- Carries a driven track's hub between two wishbones, on a vehicle's left side, front and rear. Two a year.
- Datum: the upright line through both ball joints, at hub height; outboard, rearward and up are positive.
- Ball centres: 100 mm above and below. Their M12 studs seat 25 mm from the ball.
- Hub bearing: 55 mm outside, 32 to 64 mm outboard.
- Tie rod: ball 82 mm rearward, 34 mm up, also M12 and 25 mm. Peak pull 5 kN, sideways.
- Brake caliper: M8 at 66 mm forward, ±38 mm up, on a face 29 mm outboard.
- Track's restraining rod: M16 bolt 75 mm forward, 156 mm down. Up to 4.3 kN lengthwise.
- Snow load: 2 kN up and 2 kN sideways, 140 mm outboard and 440 mm down.
- Salt, ice, −40 °C.

All interfaces but the studs face sideways, so the body is a 40 mm plate with three ears reaching inboard. It is milled from 6061-T6; two pieces don't pay for a casting pattern.

The bearing presses into a 54.96 mm bore between a 3 mm shoulder and a circlip groove. The caliper's threads are blind, and the rod's M16 thread runs through a tail of full thickness.

The ears are 18 mm thick. Moments about the upper ball put (2 × 540 + 2 × 140)/200 = 6.8 kN on the lower one, 34 mm from its ear's middle. Across the stud hole, 26 mm of width remains, and the stress is about 180 MPa.

The steering ear is narrower, 30 mm. Its 5 kN peak, also 34 mm from the middle, gives about 190 MPa, the higher of the two. Yield is about 275 MPa, so the margin is 1.4.

CAD program (FreeCAD, mm):

```python
"""Knuckle left. The origin lies on the ball joints' axis, level with the hub."""

import math
import FreeCAD as App
import Part
from FreeCAD import Vector

HUB_Z = 440
ROD_ANCHOR = (-75, 284)
KNUCKLE_IN = 29
KNUCKLE_OUT = 69
HUB_SEAT = 32
EAR_IN = 57
EAR_OUT = 75
EAR_REACH = 18
STEERING_EAR_REACH = 15
STUD_HOLE = 12.1
HUB_BEARING, HUB_SHOULDER, CIRCLIP_GROOVE, KNUCKLE_LEAD = (54.96, 32), 48, (58, 2.2), 0.8  # with a DIN 472 groove
STEERING_ARM, STEERING_EAR_T, CALIPER_BOLTS = 82, 18, ((-66, 38), (-66, -38))
X, Z = Vector(1, 0, 0), Vector(0, 0, 1)
BOTH = (1, -1)


def oblong(u0, u1, v0, v1, radius=0):
    return [(u0, v0, radius), (u1, v0, radius), (u1, v1, radius), (u0, v1, radius)]


def polygon(corners, x):
    """A face across the x axis through corners (y, z, radius)."""
    points, runs, edges = [Vector(x, c[0], c[1]) for c in corners], [], []
    for k, (p, corner) in enumerate(zip(points, corners)):
        radius = corner[2]
        back = (points[k - 1] - p).normalize()
        on = (points[(k + 1) % len(points)] - p).normalize()
        half = back.getAngle(on) / 2
        middle = p + (back + on).normalize() * (radius / math.sin(half) - radius)
        runs.append((p + back * (radius / math.tan(half)), middle, p + on * (radius / math.tan(half))))
    for (start, middle, end), after in zip(runs, [*runs[1:], runs[0]]):
        edges.append(Part.Arc(start, middle, end).toShape())
        if (after[0] - end).Length > 1e-6:
            edges.append(Part.LineSegment(end, after[0]).toShape())
    return Part.Face(Part.Wire(edges))


def prism(low, high, outline):
    """Extrudes an outline of corners (y, z, radius) along x, from low to high."""
    return polygon(outline, low).extrude(X * (high - low))


def blind(body, d, pilot, mouth, way, depth):
    """A tapped hole: the thread's diameter to its depth, then the tap drill and its point."""
    floor = depth + 3 * (d - pilot)
    body = body.cut(Part.makeCylinder(pilot / 2, floor, mouth, way))
    body = body.cut(Part.makeCone(pilot / 2, 0, 0.3 * pilot, mouth + way * floor, way))
    return body.cut(Part.makeCylinder(d / 2, depth, mouth, way))


arm, ear, tail = STEERING_ARM, STEERING_EAR_T / 2, (ROD_ANCHOR[0], ROD_ANCHOR[1] - HUB_Z)
seat, width = HUB_BEARING
outline = [(24, EAR_OUT, 4), (-24, EAR_OUT, 4), (-80, 50, 10), (-80, -60, 12), (tail[0] - 22, tail[1] - 18, 14), (tail[0] + 20, tail[1] - 18, 14),
           (-32, -EAR_OUT, 10), (24, -EAR_OUT, 4), (50, -24, 20), (arm + 16, -ear - 3, 3), (arm + 16, ear + 3, 3), (50, 24, 20)]

part = prism(KNUCKLE_IN, KNUCKLE_OUT, outline)
for way in BOTH:
    part = part.fuse(prism(-EAR_REACH, KNUCKLE_IN, oblong(-19, 19, *sorted((way * EAR_IN, way * EAR_OUT)), 3)))
part = part.fuse(prism(-STEERING_EAR_REACH, KNUCKLE_IN, oblong(arm - 15, arm + 15, -ear, ear, 3)))
part = part.removeSplitter()

lead = KNUCKLE_OUT - KNUCKLE_LEAD
part = part.cut(Part.makeCylinder(HUB_SHOULDER / 2, HUB_SEAT - KNUCKLE_IN, Vector(KNUCKLE_IN, 0, 0), X))
part = part.cut(Part.makeCylinder(seat / 2, lead - HUB_SEAT, Vector(HUB_SEAT, 0, 0), X))
part = part.cut(Part.makeCone(seat / 2, seat / 2 + KNUCKLE_LEAD, KNUCKLE_LEAD, Vector(lead, 0, 0), X))
part = part.cut(Part.makeCylinder(CIRCLIP_GROOVE[0] / 2, CIRCLIP_GROOVE[1], Vector(HUB_SEAT + width, 0, 0), X))
part = part.cut(Part.makeCylinder(STUD_HOLE / 2, 2 * EAR_OUT, Vector(0, 0, -EAR_OUT), Z))
part = part.cut(Part.makeCylinder(STUD_HOLE / 2, 2 * ear, Vector(0, arm, -ear), Z))
part = part.cut(Part.makeCylinder(16 / 2, KNUCKLE_OUT - KNUCKLE_IN, Vector(KNUCKLE_IN, *tail), X))
for y, z in CALIPER_BOLTS:
    part = blind(part, 8, 6.8, Vector(KNUCKLE_IN, y, z), X, 20)

result = part.removeSplitter()
Part.show(result)
```
